- Closes a hatch in the underside of a game controller, through which the player reaches the end of the lever's shaft. Opened by hand with a coin, now and then.
- Datum: hatch axis, outer face of the base, heights inward.
- Base: 3 mm thick, with a recess 46.4 mm across and 1.7 mm deep round a 36.4 mm hole.
- Two opposite slots, 8.8 mm wide, widen the hole to 41.8 mm across.
- Stops inside the base allow a quarter turn, one way only.
- Two 2.2 mm detent holes pierce the recess at 21.5 mm radius, 45° from the slots.
- The shaft's end swings above the hatch, 6.3 mm up at its lowest.
- It must not stand proud of the base or fall out when the controller is carried.
- Dry indoor use; 30,000 a year.

A quarter-turn bayonet needs no loose screws, and the slots and stops already suit one. I mould the cover in ABS as a disc 46 mm across and 1.5 mm thick, which lies flush with the base.

Two lugs, 8 mm wide and reaching 20.5 mm from the axis, pass the slots and turn over the 1.3 mm of base left above the recess, with 0.2 mm of play. Windows in the disc under the lugs let the mould form their undersides with a straight pull. A ring 36 mm across guides the cover in its hole. It ends 4.5 mm up, clear of the shaft.

The detent is a small cone on the rim. An arc-shaped slot frees that stretch of rim as a spring arm, so the cone can ride over the recess and drop into either hole. A through slot, 16 x 2.4 mm, takes the coin. The rim has a flat 0.5 mm deep for the moulding gate, which keeps the scar off the recess's wall.

CAD program (OpenSCAD, mm):

```openscad
// Access cover.

$fn = 96;

WALL = 3;
COVER_D = 46;
COVER_T = 1.5;
HATCH_D = 36;
LUG_W = 8;
LUG_R = 20.5;
COVER_FLAT = 0.5;  // the moulding gate lies in it
DETENT_R = 21.5;  // the cover's pip
DETENT_ANGLE = 45;
DETENT_ARM = 35;  // the degrees of rim that carry it

eps = 0.01;

module ring(outer, inner) {
    difference() {
        circle(r = outer);
        circle(r = inner);
    }
}

module cover_lugs(inner = HATCH_D / 2) {
    intersection() {
        ring(LUG_R, inner);
        square([LUG_W, COVER_D], center = true);
    }
}

function polar(radius, angle) = [radius * cos(angle), radius * sin(angle)];

module arc_slot(radius, start, size, width) {
    inner = radius - width / 2;
    outer = radius + width / 2;
    steps = ceil(size / 2);
    polygon(concat(
        [for (i = [0:steps]) polar(outer, start + size * i / steps)],
        [for (i = [steps:-1:0]) polar(inner, start + size * i / steps)]
    ));
    for (a = [start, start + size])
        rotate(a) translate([radius, 0]) circle(d = width);
}

module coin_slot() {  // for a coin
    hull()
        for (x = [-1, 1])
            translate([x * (16 - 2.4) / 2, 0]) circle(d = 2.4);
}

module arm_slot() {  // frees the detent's arm
    arc_slot(DETENT_R - 2, DETENT_ANGLE - DETENT_ARM, DETENT_ARM + 6, 1.2);
}

module arm_end() {
    rotate(DETENT_ANGLE + 6)
        translate([DETENT_R, 0])
            square([4.4, 1.4], center = true);
}

module cover() {
    linear_extrude(COVER_T)
        difference() {
            circle(d = COVER_D);
            // keeps the gate's scar off the seat
            translate([COVER_D - COVER_FLAT, 0])
                square(COVER_D, center = true);
            cover_lugs();  // windows under the lugs
            coin_slot();
            arm_slot();
            arm_end();
        }
}

module rim() {
    translate([0, 0, COVER_T - eps])
        linear_extrude(WALL + eps)
            ring(HATCH_D / 2, HATCH_D / 2 - COVER_T);
}

module pip() {
    rotate(DETENT_ANGLE)
        translate([DETENT_R, 0, COVER_T - eps])
            cylinder(h = 0.9 + eps, r1 = 1.25, r2 = 0.35);
}

union() {
    cover();
    rim();
    // the lugs reach into the rim
    translate([0, 0, WALL])
        linear_extrude(COVER_T)
            cover_lugs(HATCH_D / 2 - COVER_T / 2);
    pip();
}
```
